A drone's video antenna has two small discs inside a round cap on top of a flexible stem. I need the part that closes the cap from below and ties it to the stem. Take the cap's rim as zero, up positive.

The cap is polycarbonate, 15.4 mm outside and 12.9 mm inside at the rim, and narrows upward by 1.5° a side. The lower disc is 11.8 mm across, with its underside at +1.2; the coax's shield is soldered beneath it, so leave room for the joint. The stem is a 2.0 mm sleeve on the centre line. The part slides up it from below, before any plug is fitted.

Everything is glued together. Crashes whip the stem about, so the joint to the sleeve should be long and the part light. It sits in the field of a 5.8 GHz antenna, so no metal. Quantity: 1,200 a year.

The part must pass radio waves and glue well to a polycarbonate cap, with a gap of only a few hundredths. I mould it in PC, parted and gated at its widest edge.

It is a disc 1.3 mm thick and 15.4 mm across, flush with the cap's rim. On top a ring 1 mm wide fits into the cap with 0.03 mm to spare all round, and stands 1.2 mm high. The antenna's lower disc rests on this ring near its edge, and the space inside is free for the solder joint.

Below, a collar 5.4 mm across and 3.4 mm long surrounds the stem. With the disc it gives 4.7 mm of glued length on the sleeve. The bore is 2.06 mm, which leaves a thin film of glue. A 0.4 mm fillet blends collar into disc, where a whipping stem bends the part most. The collar's end has two small notches.

The model, in build123d:

```python
"""Antenna base."""

import math
from build123d import *

MAST_D = 2
RADOME_D = 15.4
RADOME_WALL = 1.25
RADOME_DRAFT = 1.5
DISC_T, DISC_SPIGOT_H, COLLAR_D, COLLAR_H, COLLAR_NOTCH_W, COLLAR_NOTCH_H = 1.3, 1.2, 5.4, 3.4, 1.6, 0.6


def radome_radius(z):
    return RADOME_D / 2 - z * math.tan(math.radians(RADOME_DRAFT))


spigot, bore = radome_radius(DISC_SPIGOT_H) - RADOME_WALL - 0.03, MAST_D / 2 + 0.03
with BuildPart() as base:
    with BuildSketch(Plane.XZ) as section:
        Polygon((bore, -DISC_T - COLLAR_H), (COLLAR_D / 2 - 0.6, -DISC_T - COLLAR_H), (COLLAR_D / 2 - 0.1, 0.5 - DISC_T - COLLAR_H), (COLLAR_D / 2, -DISC_T),
                (RADOME_D / 2 - 0.8, -DISC_T), (RADOME_D / 2 - 0.02, -0.6), (RADOME_D / 2, 0), (spigot + 0.03, 0), (spigot, DISC_SPIGOT_H - 0.3),
                (spigot - 0.3, DISC_SPIGOT_H), (spigot - 1, DISC_SPIGOT_H), (spigot - 1.05, 0), (bore, 0), align=None)
        fillet([section.vertices().sort_by_distance((*corner, 0))[0] for corner in ((COLLAR_D / 2, -DISC_T), (spigot - 1.05, 0))], 0.4)
    revolve(axis=Axis.Z)
    with BuildSketch(Plane.XY.offset(-DISC_T - COLLAR_H)):
        with PolarLocations(COLLAR_D / 2, 2):
            Rectangle(COLLAR_D - MAST_D - 1.2, COLLAR_NOTCH_W)
    extrude(amount=COLLAR_NOTCH_H, taper=3, mode=Mode.SUBTRACT)

result = base.part
```
